- Datum: the shoulder at the foot of a ground steel hub, 5.525 mm in diameter, 1.6 mm long and bored 3.0 mm. The wheel must drive this hub.
- Its place: third reduction of a small servo, 0.36 N m at stall.
- Driving pinion: 10 teeth, module 0.3, 20°, shifted out 0.5 module, from −0.25 to 1.6 mm, 7.5 mm away. Reduction 4:1.
- A fixed bush flange, 4 mm in diameter on the pinion's axis, lies at 1.65 mm; the hub can rise 0.05 mm toward that level.
- A larger gear turns 0.3 mm below the shoulder; its 6.6 mm shaft passes 9.6 mm away.
- Housing round the wheel: a slot 12.6 mm wide, along the line of the gear axes.
- Grease, shock from crashes, −20 to 60 °C.
- 5,000 a year.

Forty teeth give the 4:1 reduction. Shifted in by half a module, they measure 12.3 mm over the tips and clear the housing by 0.15 mm.

The tooth force is 0.36 / 0.006 = 60 N. Over 1.5 mm of face at module 0.3, with a form factor of 0.32, since the inward shift and the backlash thin the teeth at the root, that is about 420 MPa before any shock. I therefore use 16MnCr5, turned, hobbed and case-hardened.

The width is as much as the height allows. At 1.5 mm the wheel stops short of the hub's end, so the hub takes any thrust and the teeth still pass 0.1 mm under the bush flange when the gear rises.

The bore is ground to 5.5 mm for a 0.025 mm press. Stall torque needs 131 N of grip, about 42 MPa at a friction of 0.12. The press gives roughly 0.025 / 5.5 x 206,000 / 3.5 = 270 MPa.

The part in CadQuery (millimetres):

```python
"""Third wheel."""

import math
import cadquery as cq

STAGE_3 = (0.3, 10, 40, 0.02)
PRESSURE_ANGLE, SHIFT = 20, 0.5  # pinions are shifted out, wheels in
PINION_TOPPING, PINION_BACKLASH = 0.1, 0.01  # off each pinion's diameter; off each of its teeth
THIRD_HUB_D = 5.5
THIRD_WHEEL_W = 1.5  # the hub stands proud as the thrust face, so that the teeth pass clear under the bush flange on the pinion's axis


def tip_d(stage, wheel):
    module, pinion_teeth, wheel_teeth, _ = stage
    if wheel:
        return module * (wheel_teeth + 2 - 2 * SHIFT)
    return module * (pinion_teeth + 2 + 2 * SHIFT) - PINION_TOPPING


def backlash(stage, wheel):
    return stage[3] if wheel else PINION_BACKLASH


def polar(radius, angle):
    return radius * math.cos(angle), radius * math.sin(angle)


def gear_outline(stage, wheel):
    """Involute teeth of a stage's wheel or pinion, the first on +X."""
    module, count, shift = stage[0], stage[2 if wheel else 1], -SHIFT if wheel else SHIFT
    pressure, pitch_r = math.radians(PRESSURE_ANGLE), module * count / 2
    base_r, tip_r, root_r = pitch_r * math.cos(pressure), tip_d(stage, wheel) / 2, pitch_r - module * (1.25 - shift)
    foot_r = max(base_r, root_r)
    at_base = (math.pi / 2 + 2 * shift * math.tan(pressure) - backlash(stage, wheel) / module) / count + math.tan(pressure) - pressure
    flank = []
    for r in (foot_r, (foot_r + tip_r) / 2, tip_r):
        roll = math.acos(base_r / r)
        flank.append((r, at_base - math.tan(roll) + roll))
    (_, foot), (mid_r, mid), (_, land) = flank
    step = 2 * math.pi / count
    outline = cq.Workplane("XY").moveTo(*polar(root_r, -foot))
    for at in (k * step for k in range(count)):
        if foot_r > root_r:
            outline = outline.lineTo(*polar(foot_r, at - foot))
        outline = (
            outline.threePointArc(polar(mid_r, at - mid), polar(tip_r, at - land))
            .threePointArc(polar(tip_r, at), polar(tip_r, at + land))
            .threePointArc(polar(mid_r, at + mid), polar(foot_r, at + foot))
        )
        if foot_r > root_r:
            outline = outline.lineTo(*polar(root_r, at + foot))
        outline = outline.threePointArc(polar(root_r, at + step / 2), polar(root_r, at + step - foot))
    return outline.close()


result = (
    gear_outline(STAGE_3, True)
    .extrude(THIRD_WHEEL_W)
    .faces(">Z")
    .workplane(origin=(0, 0, 0))
    .hole(THIRD_HUB_D)
)
```
